- Left end wall of a bench machine's cabinet. It also carries the air controls.
- Datum: lower front corner of the wall's outer face; y to the rear, z up.
- A hood of 2 mm steel covers the front, the top and the upper 22 mm of the rear. Its inside rises upright at y 0 to z 17.5, leans back 27° to z 80, then runs level to y 375. Inner corner radii are 2 mm.
- Floor plate at z 0: M4 screws come up at y 27, 134 and 352, 14 mm inboard.
- Two pressure regulators with M30 necks: y 95 and 175, z 42.
- Air filter: 12 mm outlet at y 355, z 69, with M3 screws 12.5 mm before and behind it.
- M12 cable gland: y 300, z 66.
- Load: at most the whole machine with full reels, 50 kg x 9.81 = 490 N downward.
- Dry workshop; 200 a year.

This wall closes the end of the hood, stands on the floor plate and holds two regulators and a filter. One laser-cut blank of 2 mm DC01 with a single fold does all three. It is welded into the hood and powder-coated with it.

The outline, 375 x 80 mm, follows the inside of the hood, so the outer face ends flush with the hood's edge. Its corners have the hood's 2 mm inner radius.

The load is small. At the regulators' height about 300 mm of wall is left between the holes and the edges, so 490 N / (300 x 2) gives 0.8 MPa.

The foot is folded inward, 22 mm wide. Two millimetres would hold fewer than three M4 threads, so its three 5.4 mm holes take self-clinching nuts. These sit 4 mm from the foot's edge and 6 mm from the bend. Two 4.2 mm holes take M3 nuts for the filter. The regulators get 30.5 mm holes, the filter's outlet 13 mm and the gland 12.5 mm.

The part in FreeCAD (millimetres):

```python
"""Left side. The brief's datum lies at x = 0, y = -202, z = 38 here; x points into the cabinet."""

import FreeCAD as App
import Part
from FreeCAD import Vector
from math import radians, sin, tan

CLINCH = {3: (4.2, 6.3, 1.5), 4: (5.4, 7.9, 2), 6: (8.7, 11, 4)}  # self-clinching nuts: hole, outside, height
CAB_X, CAB_FRONT, LEAN = 280, -204, 27
CAB_REAR = 175
FOOT_H, BASE_T, SHEET = 35, 3, 2
FLOOR = FOOT_H + BASE_T
SKIRT_Z = 56
LOW_DECK = 120
LIP = 22
BASE_SCREWS = [(x, y) for x in (-266, 266) for y in (-175, -68, 150)]
REGULATORS = [(-107, 80), (-27, 80)]  # y, z
FILTER = (153, 107)
FILTER_HOLES = [(0, -12.5), (0, 12.5)]  # z, y from the filter
TAKE_UP_GLAND = (98, 104)


def slope_y(z):
    return CAB_FRONT + (z - SKIRT_Z) * tan(radians(LEAN))


def outline(*corners):
    """A face through corners (x, y) or (x, y, radius)."""
    spots = [Vector(c[0], c[1], 0) for c in corners]
    ends = []
    for k, (spot, corner) in enumerate(zip(spots, corners)):
        if len(corner) == 2:
            ends.append((spot, None, spot))
            continue
        a = (spots[k - 1] - spot).normalize()
        b = (spots[(k + 1) % len(spots)] - spot).normalize()
        half, r = a.getAngle(b) / 2, corner[2]
        middle = spot + (a + b).normalize() * (r / sin(half) - r)
        ends.append((spot + a * (r / tan(half)), middle, spot + b * (r / tan(half))))
    edges = []
    for k, (start, middle, end) in enumerate(ends):
        edges.append(Part.makeLine(ends[k - 1][2], start))
        if middle is not None:
            edges.append(Part.Arc(start, middle, end).toShape())
    return Part.Face(Part.Wire(edges))


def offset_line(corners, t):
    """The line that runs t to the left of the given one."""
    spots = [Vector(x, y, 0) for x, y in corners]
    normals = [Vector(a.y - b.y, b.x - a.x, 0).normalize() for a, b in zip(spots, spots[1:])]
    line = []
    for spot, m, n in zip(spots, normals[:1] + normals, normals + normals[-1:]):
        p = spot + (m + n) * (t / (1 + m.dot(n)))
        line.append((p.x, p.y))
    return line


def extrude_x(face, x0, x1):
    """The face is drawn in y and z."""
    face.Placement = App.Placement(Vector(x0, 0, 0), App.Rotation(Vector(1, 1, 1), 120))
    return face.extrude(Vector(x1 - x0, 0, 0))


def extrude_y(face, y0, y1):
    """The face is drawn in x and z."""
    face.Placement = App.Placement(Vector(0, y0, 0), App.Rotation(Vector(1, 0, 0), 90))
    return face.extrude(Vector(0, y1 - y0, 0))


def drill(d, spot, axis):
    """A cutter through the sheet whose outer face is at spot."""
    return Part.makeCylinder(d / 2, 3 * SHEET, spot - axis * SHEET, axis)


def hood_line(deck):
    """The outside of the hood, from the rear lip over a deck to the foot of the skirt."""
    return [(CAB_REAR, deck - LIP), (CAB_REAR, deck), (slope_y(deck), deck), (CAB_FRONT, SKIRT_Z), (CAB_FRONT, FLOOR)]


# the folded sheet, its outer face at x = 0
section = outline(
    (0, LOW_DECK),
    (0, FLOOR, 2 * SHEET),
    (LIP, FLOOR),
    (LIP, FLOOR + SHEET),
    (SHEET, FLOOR + SHEET, SHEET),
    (SHEET, LOW_DECK),
)
side = extrude_y(section, CAB_FRONT, CAB_REAR)

# trimmed to the inside of the hood
inside = offset_line(hood_line(LOW_DECK), SHEET)
y0, y1 = inside[-1][0], inside[0][0]
profile = outline((y1, 0), *[(*c, SHEET) for c in inside[1:-1]], (y0, 0))
side = side.common(extrude_x(profile, -LIP, 2 * LIP))

# holes in the foot
X, Z = Vector(1, 0, 0), Vector(0, 0, 1)
holes = [drill(CLINCH[4][0], Vector(x + CAB_X, y, FLOOR), Z) for x, y in BASE_SCREWS if x < 0]

# holes in the wall
holes += [drill(30.5, Vector(0, y, z), X) for y, z in REGULATORS]
holes.append(drill(13, Vector(0, *FILTER), X))
holes += [drill(CLINCH[3][0], Vector(0, FILTER[0] + y, FILTER[1] + z), X) for z, y in FILTER_HOLES]
holes.append(drill(12.5, Vector(0, *TAKE_UP_GLAND), X))

result = side.cut(holes).removeSplitter()
Part.show(result)
```
